The inner section of a cleaning drone's spray lance carries water at 52 bar and holds up the outer section, with nothing else to brace it. One end is silver-soldered 16 mm deep into a coupling's socket of 11.19 mm bore, and the other takes a quick coupling on an 8 mm long 7/16-20 UNF thread; the thread should end at least 450 mm beyond the socket, and the section must pack into a 600 mm case. Couplings, outer section and nozzle add about 0.3 kg further out, the jet can push sideways with 5.5 N at 0.92 m from the socket, and 300 are needed a year for wet outdoor work.

Bending at the socket decides the wall, not the water. The lance's own weight and what it carries give about 2.4 N m there, and the jet adds 5.5 N x 0.92 m = 5.1 N m. A tube of 11.11 mm with a 1.7 mm wall has a section modulus of 103 mm³, so the two together give about 73 MPa.

The most heavily bent end stays plain and keeps its whole wall inside the soldered socket. The thread goes on the outer end, where the moment is less than half as large. The wall is thick enough to take it.

The tube is 513 mm long, so 497 mm stands clear of the socket and it still fits the case. It is straight, so it only needs cutting, threading and polishing. I use 304 stainless, since it stays wet and gets scratched, where plated steel would rust. The 7.7 mm bore carries the water with little loss.

The model, in FreeCAD:

```python
"""Straight lance."""

import FreeCAD as App
import Part
from FreeCAD import Vector

LANCE_D = 11.112
LANCE_WALL = 1.7
LANCE_L = 513

outside = Part.makeCylinder(LANCE_D / 2, LANCE_L)
bore = Part.makeCylinder(LANCE_D / 2 - LANCE_WALL, LANCE_L)

result = outside.cut(bore)
Part.show(result)
```
